At each end of a robot's console, a cap closes the hollow profile and ties it to the side rail behind. With y measured back from the nose's tip and z up from the bench, the console's outline runs from (10, 30) up to (10, 66), out to the nose at (0, 103), and up a 45 degree slope to (45, 148); nose and lower front corner are rounded to 4 mm. The rail begins at y = 47, flush with the console's end face. M4 threads wait in the console at (15, 35.5), (6, 101.5) and (43, 140.5), and in the rail at (64, 50) and (64, 120). A slap of 150 N on the stop button must pass through the two caps into the rails; 600 a year.

A flat plate is enough, as console and rail end in one plane. I cut it by laser from 2 mm aluminium 5052, then tumble and paint it. A moulded cap would need a tool for only 600 pieces a year.

The front edge follows the console's outline with its rounded nose. The rear edge is free, and I put it at y = 75, so that the plate covers the joint by 28 mm and has almost 9 mm of metal behind the rail's screw holes.

Even if one cap takes all 150 N, its two M4 rail screws in 2 mm sheet see only about 9 MPa of bearing pressure. All five holes are 4.5 mm, which leaves room to line the console up with the rail. The tightest is the upper one, with 1.6 mm between hole and slope, so the outline and holes are cut in one run. The plate has no countersinks or bends, so the same piece turned over serves the other end.

The part in OpenSCAD (millimetres):

```openscad
// Nose cap. Closes the console's end and ties it to the side rail. It lies flat here: x is the brief's y, and y is the brief's z.

$fn = 96;

BASE_LOW = 30;
DECK_TOP = 148;
NOSE_Z = 103;
BAND_Z = 66;
FACE_Y = 10;
CAP_T = 2;
SLOPE = DECK_TOP - NOSE_Z;
NOSE_PORTS = [[15, 35.5], [6, 101.5], [43, 140.5]];
NOSE_CAP_BACK = 75;
NOSE_CAP_SCREWS = [[64, 50], [64, 120]];
CLEAR = 4.5; // M4
NOSE_R = 4;
eps = 0.01;


// The arc that rounds corner p between its neighbours a and b, on a clockwise outline.
function rounded(a, p, b, r, steps = 24) =
    let (
        u = (a - p) / norm(a - p),
        v = (b - p) / norm(b - p),
        half = acos(u * v) / 2,
        centre = p + (u + v) / norm(u + v) * r / sin(half),
        from = p + u * r / tan(half) - centre,
        start = atan2(from[1], from[0]),
        sweep = 180 - 2 * half
    )
    [for (i = [0:steps])
        let (t = start - sweep * i / steps)
        centre + r * [cos(t), sin(t)]];


module holes(points, d, depth) {
    for (p = points)
        translate([p[0], p[1], -eps])
            cylinder(d = d, h = depth + 2 * eps);
}


// The console's side view, with its rounded nose and chin.
module nose_section(back) {
    low = [back, BASE_LOW];
    chin = [FACE_Y, BASE_LOW];
    band = [FACE_Y, BAND_Z];
    nose = [0, NOSE_Z];
    deck = [SLOPE, DECK_TOP];

    polygon(concat(
        [low],
        rounded(low, chin, band, NOSE_R),
        [band],
        rounded(band, nose, deck, NOSE_R),
        [deck, [back, DECK_TOP]]
    ));
}


difference() {
    linear_extrude(CAP_T) nose_section(NOSE_CAP_BACK);
    holes(concat(NOSE_PORTS, NOSE_CAP_SCREWS), CLEAR, CAP_T);
}
```
